A bearing is needed for the driven joints of a prosthetic hand.

1. It sits in a fork 11 mm wide and in the steel wheel in the fork's slot. Both are bored 5.00 mm in line, and it must keep the two together. A flat on the wheel lies on the slot's floor and takes the torque.
2. A hardened shaft of 3.00 mm turns in it through up to 90°, some 500 times a day.
3. Two caps on the shaft's ends face it, 11.3 mm apart. They must not rub on the fork.
4. Radial load: 800 N standing still, 270 N while moving. A knock on the side of the longest finger's tip brings 30 N, 90 mm from the joint.
5. The shaft needs at least 0.04 mm of play after fitting.
6. It gets grease at assembly and none later; the joint is not sealed, and splashes reach it.
7. 720 a year.

Slow swings under high load suit a plain bush better than rolling bearings, for which 1 mm of wall leaves no room. I turn it from phosphor bronze, which stands splashes; the grease must be one that water doesn't wash out. On 10.6 mm of plain bore, 800 N press with 800/(3 x 10.6) = 25 MPa. The knock tilts the shaft and presses harder at the bore's ends, with 6 x 30 x 90/(3 x 10.6²) = 48 MPa; the bronze yields at over 200.

The outside is 5.02 mm, a press fit that joins fork and wheel without another pin. Pressing closes the bore by up to 0.02 mm, so it is made 3.06 mm to leave the 0.04 asked for.

At 11.2 mm it stands 0.1 mm proud of the fork on each side. The caps therefore meet bronze, not aluminium, with 0.1 mm of end play in all. Both ends are alike, with a long lead-in outside, so that the bush finds the second and third bores in line, and a chamfer inside for the shaft.

CAD program (build123d, mm):

```python
"""Pivot bush. The digit's bearing, pressed through fork and wheel. That closes its bore by 0.013 to 0.02, and leaves the shaft 0.04 of play or more.

A knock of 30 N on the fingertip's side presses the ends of its bore with 48 MPa."""

from build123d import *

RUNNING_PLAY = 0.06  # up to a third of it is lost as the bush is pressed in
SHAFT_D = 3
PIVOT_BUSH_D = 5
PIVOT_BUSH_L = 11.2
PIVOT_PRESS = 0.02
LEAD_IN = 0.3


def outline(points, radius=0):
    """A polygon with rounded corners."""
    with BuildSketch() as sketch:
        area = sum(a[0] * b[1] - a[1] * b[0] for a, b in zip(points, (*points[1:], points[0])))
        Polygon(*(points if area > 0 else points[::-1]), align=None)
        if radius:
            fillet(sketch.vertices(), radius)
    return sketch.sketch


def turned(*points):
    """Half a section through the Z axis, from (diameter, z) corners."""
    return Plane.XZ * outline([(d / 2, z) for d, z in points])


end, seat, bore = PIVOT_BUSH_L / 2, PIVOT_BUSH_D + PIVOT_PRESS, SHAFT_D + RUNNING_PLAY
half = ((seat, end - 2 * LEAD_IN), (seat - LEAD_IN, end), (bore + 2 * LEAD_IN, end), (bore, end - LEAD_IN))
with BuildPart() as bush:
    revolve(turned(*half, *((d, -z) for d, z in half[::-1])), Axis.Z)

result = bush.part
```
